Under the table of a gantry machine, a travelling bridge of 28 kg at 500 mm/s is caught by two rubber-like buffers at each end of its travel. This part holds one buffer to a stainless steel tube above it. The tube is 38.1 mm wide with 4 mm corner radii. The buffer's axis runs along the tube, 12 mm below its underside; the buffer is 16 mm across and has an M6 stud 8 mm long. Each buffer takes 1.75 J within about 3.2 mm, which is a peak of some 1.1 kN. We build 150 machines a year with four of these in each, so 600.

The part is a short cantilever: 1.1 kN acts 12 mm below the joint, a moment of 13 N·m. I make it a plain block of 304, laser-cut from 9.53 mm plate and welded to the tube, so no fixing screw can work loose under the knocks.

The plate's thickness lets the M6 thread take the whole 8 mm stud without its end coming through. At the weld the bending stress is 13,200/(30 x 9.53²/6) = 29 MPa.

The width is 30 mm because the flat of the tube between its corner radii is 30.1 mm, so the weld sits on flat metal. The height of 24 mm puts the hole 12 mm below the tube and leaves 4 mm of face below the buffer's rim. The hole is drilled and tapped in a jig after cutting.

CAD program (build123d, mm):

```python
"""Buffer lug. The origin lies on the buffer's axis, in the face that the buffer sits on; x points up to the tube."""

from build123d import *

CUT = Mode.SUBTRACT
P3_8 = 9.53
P5_8 = 15.88
TUBE = 38.1
RIM = 800
POST_FOOT = 742


def window(box, mode=Mode.ADD, radius=0):
    x0, x1, y0, y1 = box
    with Locations(((x0 + x1) / 2, (y0 + y1) / 2)):
        if radius:
            RectangleRounded(x1 - x0, y1 - y0, radius, mode=mode)
        else:
            Rectangle(x1 - x0, y1 - y0, mode=mode)


width = 30

with BuildPart() as part:
    with BuildSketch():
        window((-12, RIM - TUBE - POST_FOOT - P5_8 / 2, -width / 2, width / 2))
        Circle(6 / 2, mode=CUT)  # M6 for the buffer's stud
    extrude(amount=-P3_8)

result = part.part
```
